Between the elbow and the rolling forearm of a demolition robot sits a welded housing. Its two side plates, 200 mm apart inside, join the elbow to the roll ring's flange. Sixty a year.

Origin at the elbow's axis, x towards the forearm:
- elbow boss, 145 mm across, at (0, 0);
- boss of the elbow cylinder's pin, 120 mm across, at (280, -340);
- rear face of the ring's flange at x = 660; the flange is 830 mm across and centred at y = -55.

A rotary union, 140 mm across, lies between the plates on y = -55. Up to five hoses of 22 to 25 mm reach it from each side, between x = 410 and 550. Three more go to the roll motor at x = 490 to 550, y = 215. A sheet cover over that motor wants two fixings near the plate's top edge. The cylinder pushes 385 kN at peak.

Three load points set the outline: 135 mm of radius round the elbow, 92 mm round the cylinder's pin, and a straight front edge 665 mm long that is welded to the flange and spreads the load over the ring.

The hoses have to pass through this plate. A 190 x 200 mm window with 45 mm corners lies over the union, near the middle of the plate's depth, where bending is least. The motor's hoses get an open notch in the top edge instead of a hole, so they lay in from above. Between the two, 160 mm of plate remains.

The pins are 440 mm apart, so the moment can't exceed 385 x 0.44 = 169 kN m. Each side takes 85 kN m on about 945 cm³ at the window and notch, or 90 MPa, and 20 mm S355 carries it.

The plate is cut flat. Two M8 threads near the top edge hold the motor's cover. Boss holes have 0.2 mm of play for welding.

The model, in OpenSCAD:

```openscad
// Housing side.

$fn = 192;

WELD_GAP = 0.2;  // a boss in its cut hole
MAIN_BOSS = 145;
RAM_BOSS = 120;
ELBOW_PIN = [280, -340];
SIDE_T = 20;
ROLL_X0 = 660;
HOUSING_SIDE = [
    lobe(0, 0, 135),
    [60, -235, 150],
    lobe(ELBOW_PIN.x, ELBOW_PIN.y, 92),
    [440, -365, 80],
    [ROLL_X0, -405],
    [ROLL_X0, 260],
    [150, 228, 60]
];
UNION_WINDOW = [385, -175, 575, 25, 45];
MOTOR_NOTCH = [[445, 300], [470, 185, 20], [570, 185, 20], [595, 300]];
COVER_SCREWS = [[195, 200], [620, 225]];
eps = 1;

// Outline points: [x, y] is a sharp corner, [x, y, r] a rounded corner,
// and a lobe is a circle that the outline wraps around.
function lobe(x, y, r) = [x, y, r, true];
function is_lobe(p) = len(p) == 4;
function lobe_r(p) = is_lobe(p) ? p[2] : 0;
function dir(a) = [cos(a), sin(a)];

// Angle of the line that runs from a to b, tangent to their lobes.
function way(a, b) =
    let (reach = [b.x - a.x, b.y - a.y])
    atan2(reach.y, reach.x) - asin((lobe_r(b) - lobe_r(a)) / norm(reach));

// Points of the outline at p, between its neighbours a and b.
function corner(a, p, b) =
    let (
        before = way(a, p),
        turn = (way(p, b) - before + 540) % 360 - 180,
        at = [p.x, p.y]
    )
    len(p) == 2 ? [at] :
    let (
        r = is_lobe(p) ? p[2] : p[2] * sign(turn),
        centre = is_lobe(p) ? at
            : at + r * (dir(before + 90) - tan(turn / 2) * dir(before)),
        steps = ceil(abs(turn) / 360 * $fn)
    )
    [for (k = [0:steps]) centre + r * dir(before - 90 + turn * k / steps)];

// Lines and arcs through the points. The contour runs anticlockwise.
module outline(points) {
    count = len(points);
    polygon([
        for (i = [0:count - 1])
            each corner(points[(i + count - 1) % count], points[i], points[(i + 1) % count])
    ]);
}

module panel(x0, y0, x1, y1, r) {
    outline([[x0, y0, r], [x1, y0, r], [x1, y1, r], [x0, y1, r]]);
}

module holes(points, d) {
    for (p = points)
        translate([p.x, p.y, -eps])
            cylinder(d = d, h = SIDE_T + 2 * eps);
}

module cut() {
    translate([0, 0, -eps])
        linear_extrude(SIDE_T + 2 * eps)
            children();
}

difference() {
    linear_extrude(SIDE_T)
        outline(HOUSING_SIDE);
    holes([[0, 0]], MAIN_BOSS + WELD_GAP);
    holes([ELBOW_PIN], RAM_BOSS + WELD_GAP);
    cut() panel(UNION_WINDOW[0], UNION_WINDOW[1], UNION_WINDOW[2], UNION_WINDOW[3], UNION_WINDOW[4]);
    cut() outline(MOTOR_NOTCH);
    holes(COVER_SCREWS, 8);
}
```
